The last shaft of a field robot's gearbox drives both axles, one from each end. Measured from the gearbox's middle, a gear wheel with an 8 mm bore sits from -9.5 to +3 mm and is held by a 2 mm dowel at +1 mm. Two 6 x 13 x 5 mm ball bearings lie from 10 to 15 mm on either side. Beyond them, drive cups with 6 mm bores reach from 17 to 26.5 mm, where the bore opens into a moving joint. Each cup has an M4 set screw at 21.5 mm; both screws point the same way, parallel to the dowel, so that the joints stay in step. If one axle slips, the other end takes all 1.85 N m. Two shafts are needed a year.

The bearings set the steps: 8 mm across between them, 6 mm outside. The 8 mm shoulders at ±10 mm touch only the inner rings and hold the shaft endways. The gear wheel sits on the 8 mm length between them.

The shaft is 51 mm long. Each end stops at 25.5 mm, 1 mm short of the moving joint. A flat, 8 mm long and 2 mm off the axis, lies centred under each set screw. Both flats are milled in one clamping on the same side, which keeps the cups in step; a screw on a round shaft would slip and raise a burr that locks the cup on. The dowel's hole is reamed to 1.98 mm, square to the flats.

The flatted end is weakest. Even the 5 mm circle that fits inside it sees only 16 × 1.85 N m / (π × 5³ mm³) = 75 MPa. Stainless 303 bears that, turns cleanly and needs no coating where the ends stand in the open.

CAD program (build123d, mm):

```python
"""Output shaft."""

from build123d import *

PIN_FIT = 1.98
EDGE = 0.3  # lead-in chamfer
SHAFT_BEARING = (6, 13, 5)  # 686
SHAFT_D = SHAFT_BEARING[0]
SHOULDER_D = 8  # bears on a 686's inner ring only
FLAT = 2  # flats on 6 mm shafts, from the axis
CASE_ROOM = 10
GEAR_PIN_AT = 1
OUTPUT_END = 25.5
OUTPUT_FLAT = 8
X, Y, Z = Vector(1, 0, 0), Vector(0, 1, 0), Vector(0, 0, 1)
UP = (Align.CENTER, Align.CENTER, Align.MIN)
CUT = Mode.SUBTRACT


def frame(at, way, across=None):
    """A place with its z along way, and its x as near to across as can be."""
    way = Vector(way).normalized()
    across = Vector(across) if across else (Y if abs(way.X) > 0.9 else X)
    return Location(Plane(Vector(at), x_dir=across - way * across.dot(way), z_dir=way))


def boss(d, start, end, mode=Mode.ADD):
    start, end = Vector(start), Vector(end)
    with Locations(frame(start, end - start)):
        Cylinder(d / 2, (end - start).length, align=UP, mode=mode)


def bore(d, start, end):
    boss(d, start, end, CUT)


def cross_hole(d, at, way=X):
    bore(d, Z * at - way * 20, Z * at + way * 20)


def block(xs, ys, zs, mode=Mode.ADD):
    with Locations((sum(xs) / 2, sum(ys) / 2, sum(zs) / 2)):
        Box(abs(xs[1] - xs[0]), abs(ys[1] - ys[0]), abs(zs[1] - zs[0]), mode=mode)


def outline(plane, points, radius=0):
    with BuildSketch(plane) as shape:
        with BuildLine():
            Polyline(*points, close=True)
        make_face()
        if radius:
            fillet(shape.vertices(), radius)
    return shape.sketch


def turned(*points, mode=Mode.ADD):
    """Revolves a half section of (radius, z) about z."""
    revolve(outline(Plane.XZ, points), Axis.Z, mode=mode)


def gear_shaft(end):
    r = SHAFT_D / 2
    half = [(SHOULDER_D / 2 - EDGE, CASE_ROOM), (r, CASE_ROOM), (r, end - EDGE), (r - EDGE, end), (0, end)]
    turned(*[(r, -z) for r, z in reversed(half)], (SHOULDER_D / 2, EDGE - CASE_ROOM), (SHOULDER_D / 2, CASE_ROOM - EDGE), *half)
    cross_hole(PIN_FIT, GEAR_PIN_AT)


with BuildPart() as shaft:
    gear_shaft(OUTPUT_END)
    for side in (-1, 1):
        block((FLAT, SHAFT_D), (-SHAFT_D, SHAFT_D), (side * OUTPUT_END, side * (OUTPUT_END - OUTPUT_FLAT)), CUT)

result = shaft.part
```
